- Tube of an air cylinder, 6.9 bar, for a piston with U-cups for a 38.1 mm bore. Datum: axis and lower end, on a frame 50.8 mm wide (X).
- Below: a head with a 41.3 mm flange, 3 mm thick, and a 38.02 mm plug. Air can pass round its neck between 13.5 and 17 mm up.
- The piston works from 18 to 40.4 mm up, and is fitted from below.
- Above: a cap with a 39.8 mm flange, 2 mm thick, its underside 46.85 mm up, held by a DIN 472 ring for 40 mm against 786 N.
- Four M4 × 55 cap screws on a 38.1 mm square run down into the frame, 7.3 mm deep.
- A 3 mm dowel at (4, 24.3) must let it seat one way only.
- M5 air port facing +Y; both X sides stay clear for plates.
- Clamp-on magnetic switches must read the piston from outside.
- 600 a year.

The outside is the same from end to end, so it can be an extrusion: a 46 mm tube, four 9.5 mm lobes for the screws, and a 14 mm rib for the port. One die replaces the milling of lobes and rib on every piece. 6063-T6 extrudes cleanly and doesn't screen the magnet from the switches. Where air presses on it, the wall is at least 3.5 mm thick and sees only 0.69 × 39 / 7 = 3.8 MPa.

Sawn to 52.7 mm, it is bored with a seat at each end. The ring's groove has 2 mm of metal above it, enough for 786 N. The screw heads are sunk 5 mm into the lobes.

The rib's face is 27 mm from the axis, which gives the M5 thread its depth. The port, 15.5 mm up, meets the bore at the head's neck through a 2.5 mm hole. That hole opens into a shallow groove with 30° ramps, so the piston's seals aren't cut when the barrel slides over them. The dowel sits in the rib's foot, off centre.

The model, in OpenSCAD:

```openscad
// Barrel.

$fn = 180;
eps = 0.01;

EDGE = 0.3;  // broken edges and lead-ins
PIN_PRESS = 0.02;  // interference of dowels in reamed holes
SEAL_LEAD = 0.8;  // lead-in that a seal passes
SEAL_LEAD_ANGLE = 30;
PITCH = [[4, 0.7], [5, 0.8], [6, 1.0]];  // metric coarse threads
REAM_RUN_OUT = 0.5;
HEAD_DOWEL_D = 3;
HEAD_DOWEL_SEAT = 3.5;
BORE = 38.1;
BARREL_D = 46;
BARREL_H = 52.7;
LOBE_D = 9.5;
LOBE_PITCH = 38.1;
NECK_R = 0.8;
TIE_HOLE_D = 4.8;
TIE_SINK_D = 7.4;
TIE_SINK_DEPTH = 5;
RING_GROOVE_D = 42.5;  // DIN 472 for a 40 mm bore
RING_GROOVE_W = 1.85;
RING_MARGIN = 2;  // above the groove; less than the standard's 3.8, as the cap bears under 800 N
CAP_SEAT_D = 40;
HEAD_SEAT_D = 41.5;
PORT_M = 5;  // M5 air ports to ISO 16030
PORT_DEPTH = 5;
PORT_RIB_W = 14;  // a rib on the +Y side carries the closing port, clear of both mounting faces
PORT_RIB_Y = 27;
PORT_Z = 15.5;
PORT_DRILL_DEPTH = 6.3;
PORT_HOLE_D = 2.5;
PORT_RELIEF_W = 3;  // the port opens into a ramped groove, so that the piston's seals pass it unharmed
BARREL_DOWEL = [4, 24.3];
HEAD_FLANGE_T = 3;
CAP_FLANGE_T = 2;
CAP_SEAT_DEPTH = RING_MARGIN + RING_GROOVE_W + CAP_FLANGE_T;
SIDES = [1, -1];
LOBES = [for (a = SIDES, b = SIDES) [a * LOBE_PITCH / 2, b * LOBE_PITCH / 2]];
SEAL_LEAD_R = SEAL_LEAD * tan(SEAL_LEAD_ANGLE);

function tap_drill(m) = m - lookup(m, PITCH);

// A round piece about Z, from the (diameter, z) corners of its half section.
module turned(points) {
    rotate_extrude()
        polygon([for (p = points) [p[0] / 2, p[1]]]);
}

// A hole up along Z from its mouth at the origin, with a 90 degree countersink.
module countersunk_hole(d, sink_d, depth) {
    translate([0, 0, -eps]) {
        cylinder(d = d, h = depth + eps);
        cylinder(d1 = sink_d + 2 * eps, d2 = 0, h = sink_d / 2 + eps);
    }
}

// A hole up along Z from its mouth at the origin, with a counterbore.
module counterbored_hole(d, sink_d, sink_depth, depth) {
    translate([0, 0, -eps]) {
        cylinder(d = d, h = depth + eps);
        cylinder(d = sink_d, h = sink_depth + eps);
    }
}

// The extruded section: a tube with four round lobes and the port's rib, blended in at their necks.
module barrel_outline() {
    offset(r = -NECK_R) offset(delta = NECK_R) union() {
        circle(d = BARREL_D);
        for (p = LOBES)
            translate(p) circle(d = LOBE_D);
        translate([-PORT_RIB_W / 2, 0])
            offset(r = NECK_R)
                translate([NECK_R, NECK_R])
                    square([PORT_RIB_W - 2 * NECK_R, PORT_RIB_Y - 2 * NECK_R]);
    }
}

seat_z = BARREL_H - CAP_SEAT_DEPTH;
groove_z = BARREL_H - RING_MARGIN;
eased_d = BORE + 2 * SEAL_LEAD_R;
relief_z = PORT_Z - PORT_RELIEF_W / 2;
relief_top = PORT_Z + PORT_RELIEF_W / 2;

difference() {
    linear_extrude(BARREL_H) barrel_outline();

    // Bore with the seats of head and cap, the port's relief and the groove of the retaining ring
    turned([
        [0, -eps], [HEAD_SEAT_D + 2 * EDGE, -eps],
        [HEAD_SEAT_D + 2 * EDGE, 0], [HEAD_SEAT_D, EDGE], [HEAD_SEAT_D, HEAD_FLANGE_T],
        [eased_d, HEAD_FLANGE_T], [BORE, HEAD_FLANGE_T + SEAL_LEAD],
        [BORE, relief_z - SEAL_LEAD], [eased_d, relief_z],
        [eased_d, relief_top], [BORE, relief_top + SEAL_LEAD],
        [BORE, seat_z - SEAL_LEAD], [eased_d, seat_z], [CAP_SEAT_D, seat_z],
        [CAP_SEAT_D, groove_z - RING_GROOVE_W], [RING_GROOVE_D, groove_z - RING_GROOVE_W],
        [RING_GROOVE_D, groove_z], [CAP_SEAT_D, groove_z],
        [CAP_SEAT_D, BARREL_H - EDGE], [CAP_SEAT_D + 2 * EDGE, BARREL_H],
        [CAP_SEAT_D + 2 * EDGE, BARREL_H + eps], [0, BARREL_H + eps]
    ]);

    // The tie bolts' heads are sunk in the lobes
    for (p = LOBES)
        translate([p[0], p[1], BARREL_H]) rotate([180, 0, 0])
            counterbored_hole(TIE_HOLE_D, TIE_SINK_D, TIE_SINK_DEPTH, BARREL_H + eps);

    // Closing port
    translate([0, PORT_RIB_Y, PORT_Z]) rotate([90, 0, 0]) {
        countersunk_hole(PORT_M, PORT_M + 2 * EDGE, PORT_DEPTH);
        counterbored_hole(PORT_HOLE_D, tap_drill(PORT_M), PORT_DRILL_DEPTH, PORT_RIB_Y);
    }

    // Seat of the dowel
    translate(BARREL_DOWEL)
        countersunk_hole(HEAD_DOWEL_D - PIN_PRESS, HEAD_DOWEL_D + 2 * EDGE, HEAD_DOWEL_SEAT + REAM_RUN_OUT);
}
```
